Datum: pole face, z = 0, and shaft axis; z runs back, angles seen from behind.

- Magnet body of a 24 V holding brake; 30,000 a year.
- An armature 50.4 across closes onto the pole face over a 0.2 mm gap, guided by three 5 mm spacers with M3 screws reaching 5.4 deep, on a 44.4 circle from 10°. Pull wanted: over 172 N hot, at low voltage.
- Six springs push it off: 3.8 across, 11.2 long with the brake shut, on the same circle from 40°.
- Coil on its bobbin: 25.1 inside, 38.2 outside, 21.3 long, potted in.
- Coil socket, 5.2 wide and 2.6 thick, turned 12° about the vertical, its middle 9 right of the axis and 2 behind the pole face, reached from above.
- The back sits on a flat face, held by three M3 screws, reaching 4 deep, on a 34 circle from 10°. Behind that face a 26 mm bore holds a bearing; its shim starts 1.8 mm in.
- A 12.4 mm shaft passes through.
- Room: 51 across, 27 long to the flat face.

The field needs soft iron in the shape of a deep ring groove, which is slow to turn from bar. Pressing carbon-free iron powder forms the groove at once. Turning, drilling and a ground pole face then add what must be accurate.

The groove runs from 12.5 to 19.4 mm radius and is 21.7 deep, so the coil lies 0.4 mm below the pole face under its resin. The inner pole has 354 mm². The 5 mm back offers 2π x 12.5 x 5 = 393 mm² where the flux turns, so it isn't the bottleneck.

The outer pole is 5.8 mm wide and takes the springs in 4 mm pockets, 11 deep. With the 0.2 mm gap that gives their 11.2 mm; thin walls of 0.8 and 1.0 mm remain beside them.

A collar, 25.97 across and 1.8 long, centres the body in the bearing's bore and stops the bearing. A slot 6.2 wide and 4.2 deep takes the coil's socket.

The model, in FreeCAD:

```python
"""Magnet body. The pole face is at z = 0. The collar at the back centres it in the bearing's bore and stops the bearing."""

import math

import FreeCAD as App
import Part
from FreeCAD import Vector

COVER_AT = 115
M3 = 3
LEAD_IN = 0.3
SLIP = 0.03
REAR_BEARING = (10, 26, 8)
REAR_BEARING_AT = COVER_AT - REAR_BEARING[2]
SHIM_T = 0.2
BRAKE_D, BRAKE_BORE, BRAKE_SEAT_AT, MAGNET_BODY_L = 50.4, 13.2, 105, 26.7
GROOVE_IN, GROOVE_OUT, GROOVE_DEPTH = 12.5, 19.4, 21.7
POST_R, POST_ANGLE, POST_THREAD_L = 22.2, 10, 7  # circle of the spacers and springs
SPRINGS, SPRING_ANGLE, POCKET_D, POCKET_DEPTH = 6, POST_ANGLE + 30, 4, 11
LEAD_SLOT_W = 6.2
LEAD_SLOT_DEPTH = 4.2
LEAD_SLOT_FROM = 14
BRAKE_STOP_L, BRAKE_STOP_BORE = REAR_BEARING_AT - SHIM_T - BRAKE_SEAT_AT, 22
SCREW_R = 17
BRAKE_PLUG = (-9, 80.3, 30.1)


def half_section(points):
    """Radius and height of each corner of a round shape."""
    corners = [Vector(r, 0, z) for r, z in points]
    return Part.Face(Part.makePolygon(corners + corners[:1]))


def lead_slot(to=BRAKE_D / 2):
    """Outline of the slot for the coil's socket, open at the top."""
    x0, x1 = -BRAKE_PLUG[0] - LEAD_SLOT_W / 2, -BRAKE_PLUG[0] + LEAD_SLOT_W / 2
    corners = [Vector(x0, LEAD_SLOT_FROM, 0), Vector(x1, LEAD_SLOT_FROM, 0), Vector(x1, to, 0), Vector(x0, to, 0)]
    return Part.Face(Part.makePolygon(corners + corners[:1]))


back, stop, collar = MAGNET_BODY_L, MAGNET_BODY_L + BRAKE_STOP_L, (REAR_BEARING[1] - SLIP) / 2
body = half_section([(BRAKE_BORE / 2, 0), (GROOVE_IN, 0), (GROOVE_IN, GROOVE_DEPTH), (GROOVE_OUT, GROOVE_DEPTH), (GROOVE_OUT, 0), (BRAKE_D / 2, 0), (BRAKE_D / 2, back),
                     (collar, back), (collar, stop - LEAD_IN), (collar - LEAD_IN, stop), (BRAKE_STOP_BORE / 2, stop), (BRAKE_STOP_BORE / 2 - 0.3, back), (BRAKE_BORE / 2, back)]).revolve(Vector(0, 0, 0), Vector(0, 0, 1), 360)

cuts = []
for r, count, angle, d, z0, z1 in ((POST_R, SPRINGS, SPRING_ANGLE, POCKET_D, 0, POCKET_DEPTH), (POST_R, 3, POST_ANGLE, M3, 0, POST_THREAD_L), (SCREW_R, 3, POST_ANGLE, M3, GROOVE_DEPTH, back)):
    for i in range(count):
        a = math.radians(angle + i * 360 / count)
        cuts.append(Part.makeCylinder(d / 2, z1 - z0, Vector(r * math.cos(a), r * math.sin(a), z0)))
cuts.append(lead_slot().extrude(Vector(0, 0, LEAD_SLOT_DEPTH)))

result = body.cut(cuts)
Part.show(result)
```
